Design the panel at the back of a robot's hull where the user switches it on and charges it. It closes the gap between a shelf, top at height 90, and the deck, underside at height 130. y runs left from the centre line. From y = -75 to 75 a ledge 5 mm thick hangs under the deck, inside the hull and 0.4 mm from the panel.

The side walls' inner faces are at y = ±173. Each is 5 mm thick, with a slot 12.5 x 5.5 mm at height 102 and a 4.5 mm hole at height 119.

It carries a main switch, two fuse holders and a charging socket. All have M12 x 1 threads, 11 to 12 mm long, with 3 mm nuts 15 mm across flats. The switch's body behind the panel is 28 x 16 mm; the fuse holders' caps are 16 mm across. The charging plug goes in after every session.

A power converter, the arm's circuit board and the battery behind it need air. Rooms are dry. Five panels a year.

Four round holes and some vents in a flat strip: laser-cut ABS, 5 mm thick, 346 x 40 mm. The plastic insulates the live terminals from each other, and 5 mm leaves thread enough for the 3 mm nuts.

One 12 mm tab at each end locates the strip in the side walls. An M4 nut in a slot above it takes the wall's screw.

The four holes are 12.3 mm, on the middle line at y = 58, 88, 114 and 140. The switch's 28 mm body stands upright, and clears the ledge above it by 1 mm. The fuse holders and the socket stand 26 mm apart, which leaves at least 10 mm between caps for fingers. The strip is fastened only at its ends, and beyond the ledge nothing backs it when pushed, so the charging socket, used most, is nearest a wall, 33 mm away.

The rest of the strip has fifteen upright vents, 20 x 5 mm, at 12 mm pitch. Together they open about 1,400 mm², with 7 mm of sheet between them.

The model, in FreeCAD:

```python
"""Rear panel, laid flat: x is the height, y runs left, and z = 0 is the inner face."""

import FreeCAD as App
import Part
from FreeCAD import Vector

SHEET = 5
DECK_Z = 130
HULL_HALF = 173
NUT_DEPTH, BOLT_DEPTH = 6, 13  # T-slots for M4, each nut held in by a dab of epoxy
SHELF_Z = 85
SHELF_TOP = SHELF_Z + SHEET
TAB_X, TAB_WIDTH, BOLT_X = 102, 12, 119
PANEL_Z, SWITCH_Y, FUSE_Y, CHARGE_FUSE_Y, JACK_Y, VENTS_Y = 110, 58, 88, 114, 140, range(-140, 40, 12)


def patch(x0, x1, y0, y1):
    return Part.makeBox(abs(x1 - x0), abs(y1 - y0), SHEET, Vector(min(x0, x1), min(y0, y1), 0))


def t_slot(x, side):
    """Slot for an M4 screw and its nut, running into the sheet from its edge at x."""
    edge = side * HULL_HALF
    return [
        patch(x - 2.2, x + 2.2, edge, edge - side * BOLT_DEPTH),
        patch(x - 3.6, x + 3.6, edge - side * NUT_DEPTH, edge - side * (NUT_DEPTH + 3.5)),
    ]


def vent(x, y, length, width):
    r = width / 2
    half = length / 2 - r
    a, b = Vector(x - half, y - r, 0), Vector(x + half, y - r, 0)
    c, d = Vector(x + half, y + r, 0), Vector(x - half, y + r, 0)
    wire = Part.Wire([
        Part.LineSegment(a, b).toShape(),
        Part.Arc(b, Vector(x + length / 2, y, 0), c).toShape(),
        Part.LineSegment(c, d).toShape(),
        Part.Arc(d, Vector(x - length / 2, y, 0), a).toShape(),
    ])
    return Part.Face(wire).extrude(Vector(0, 0, SHEET))


panel = patch(SHELF_TOP, DECK_Z, -HULL_HALF, HULL_HALF)
panel = panel.fuse(
    patch(TAB_X - TAB_WIDTH / 2, TAB_X + TAB_WIDTH / 2, -HULL_HALF - SHEET, HULL_HALF + SHEET)
).removeSplitter()

cuts = t_slot(BOLT_X, -1) + t_slot(BOLT_X, 1)
cuts += [vent(PANEL_Z, y, 20, SHEET) for y in VENTS_Y]  # vents for converter, arm board and battery
cuts += [
    Part.makeCylinder(12.3 / 2, SHEET, Vector(PANEL_Z, y, 0))
    for y in (SWITCH_Y, FUSE_Y, CHARGE_FUSE_Y, JACK_Y)
]

result = panel.cut(cuts).removeSplitter()
Part.show(result)
```
